This housing hangs under a cart's aluminium top plate, which closes it. It holds the control board, a stop button and a charging socket.

Datum: the box's centre, seen from above.
- M4 threads in the plate at ±66/±56 mm, 9 mm deep, for 60 mm screws driven from below.
- Board 120 × 64 × 1.6 mm, centred at 0/−26, with holes at ±55/±27 from its own centre, for 2.9 mm tapping screws. Solder points need 5 mm below it.
- Both panel units need 22 mm holes in the +y wall, at x = 0 and 40 mm. The button reaches 44 mm inward.
- Cables leave at both x ends and are already fitted with plugs.
- Room: 170 × 150 mm, 65 mm high.
- 40 boxes a year, next to a warm compressor.

The plate serves as the lid, so the box is an open tray of 150 × 130 × 56 mm with 3 mm walls. For 40 a year it is printed in ASA, which softens only near 100 °C. It stands on its floor, with supports only in the screw wells.

Corner columns run the full height, so the long screws clamp solid plastic and do not bend the walls. The heads sink 3 mm, which leaves 7 mm of thread in the plate.

Four pillars hold the board 9 mm above the outside of the floor, 6 mm clear of the inside. The board lies toward −y, which keeps it 15 mm from the back of the stop button.

The cable ways are notches, 36 × 15 mm, in the upper rim. Cables are laid in with their plugs on, and the plate closes the notch.

The part in FreeCAD (millimetres):

```python
"""Control box."""

import math
import FreeCAD as App
import Part
from FreeCAD import Vector

SIDES = (-1, 1)
SOUTH = Vector(0, -1, 0)


def quad(x, y):
    return [(i * x, j * y) for i in SIDES for j in SIDES]


BOX_AT, BOX, BOX_WALL, BOX_EAR, BOX_SINK = (120, 145), (150, 130, 56), 3, 9, 3
BOX_NOTCH_Y, BOX_NOTCH_W, BOX_NOTCH_H = 22, 36, 15  # cable ways
BOX_PANEL, BOX_PANEL_HOLE = {"Stop button": 0, "Charging socket": 40}, 22.4  # along the box's far wall
BOARD_HOLES = quad(55, 27)
BOARD_AT = (0, -26)
BOARD_Z = 9
BOX_SCREWS = [(BOX_AT[0] + x, BOX_AT[1] + y) for x, y in quad(BOX[0] / 2 - BOX_EAR, BOX[1] / 2 - BOX_EAR)]


def rounded_box(length, width, height, radius, x=0, y=0, z=0):
    """A box with rounded upright edges, centred on x, y and standing on z."""
    block = Part.makeBox(length, width, height, Vector(x - length / 2, y - width / 2, z))
    upright = [e for e in block.Edges if e.BoundBox.ZLength > height / 2]
    return block.makeFillet(radius, upright)


corners = [(x - BOX_AT[0], y - BOX_AT[1]) for x, y in BOX_SCREWS]
posts = [(x + BOARD_AT[0], y + BOARD_AT[1]) for x, y in BOARD_HOLES]

box = rounded_box(BOX[0], BOX[1], BOX[2], BOX_EAR)

inner = (BOX[0] - 2 * BOX_WALL, BOX[1] - 2 * BOX_WALL)
cavity = Part.makeBox(inner[0], inner[1], BOX[2], Vector(-inner[0] / 2, -inner[1] / 2, BOX_WALL))
cavity = cavity.cut([
    rounded_box(15, 15, BOX[2], 3, x + math.copysign(2, x), y + math.copysign(2, y), BOX_WALL)
    for x, y in corners
])
box = box.cut(cavity)

box = box.multiFuse([Part.makeCylinder(3.5, BOARD_Z, Vector(x, y, 0)) for x, y in posts]).removeSplitter()

cuts = [Part.makeCylinder(1.1, BOARD_Z - 1.2, Vector(x, y, 1.2)) for x, y in posts]
for x, y in corners:
    cuts.append(Part.makeCylinder(2.4, BOX[2], Vector(x, y, 0)))
    cuts.append(Part.makeCylinder(3.9, BOX_SINK, Vector(x, y, 0)))
for x in BOX_PANEL.values():
    cuts.append(Part.makeCylinder(BOX_PANEL_HOLE / 2, BOX_WALL, Vector(x, BOX[1] / 2, BOX[2] / 2), SOUTH))  # 22 mm panel units
for s in SIDES:
    corner = Vector(s * BOX[0] / 2 - 2 * BOX_WALL, BOX_NOTCH_Y - BOX_NOTCH_W / 2, BOX[2] - BOX_NOTCH_H)
    cuts.append(Part.makeBox(4 * BOX_WALL, BOX_NOTCH_W, BOX_NOTCH_H, corner))
for tool in cuts:
    box = box.cut(tool)

result = box.removeSplitter()
Part.show(result)
```
